- The pupil of a cartoon eye on a rover's head. The customer sets where the eye looks, and it must then stay.
- Datum: the eye's axis and the front of the eye white.
- Eye white: 5.5 thick, with a socket 6.0 across and 4 deep on the axis and a 2.6 hole through the rest.
- A 2.2 x 6.5 thread-cutting screw comes from behind.
- The eye shows through an opening 34.4 across, whose outer face lies 2.7 in front of the white. The pupil should not stand out of it.
- Two on a rover, so 20 a year. Indoors and dry sand.

Turning is the simplest adjustment, so the peg sits 5 mm off the centre of a 22 mm disc. As it turns, the pupil wanders round the eye and the gaze follows. Its far edge reaches 5 + 11 = 16 mm from the axis, 1.2 mm inside the opening.

The peg is 5.4 mm across in a 6.0 socket and turns freely. It is 4.2 mm long, so it lands on the socket's floor while the disc is still 0.2 mm off the white. The screw therefore clamps the peg's end, and the disc does not scrape. The screw has 5 mm of grip in a 1.7 mm pilot, which stops 0.8 mm short of the front.

The disc's front is 2.4 mm ahead of the white, 0.3 mm inside the opening's outer face. It is printed in PLA, face down and peg up, with a 1 mm chamfer round the front.

The model, in FreeCAD:

```python
"""Pupil. Its peg is off centre: turn it in the eye to change the gaze, and clamp it with the screw behind."""

import FreeCAD as App
import Part
from FreeCAD import Vector

SMALL_PILOT = 1.7
PUPIL_D = 22
PUPIL_OFF = 5
PUPIL_PEG = (5.4, 4)
DOWN = Vector(0, 0, -1)

disc = Part.makeCylinder(PUPIL_D / 2, 2.2, Vector(PUPIL_OFF, 0, -2.4))
disc = disc.makeChamfer(1, [e for e in disc.Edges if e.CenterOfMass.z < -2.3])

peg_top = Vector(0, 0, PUPIL_PEG[1])
peg = Part.makeCylinder(PUPIL_PEG[0] / 2, PUPIL_PEG[1] + 1, peg_top, DOWN)
peg = peg.makeChamfer(0.3, [e for e in peg.Edges if e.CenterOfMass.z > PUPIL_PEG[1] - 0.1])

pilot = Part.makeCylinder(SMALL_PILOT / 2, 5.6, peg_top, DOWN)

result = disc.fuse(peg).cut(pilot).removeSplitter()
Part.show(result)
```
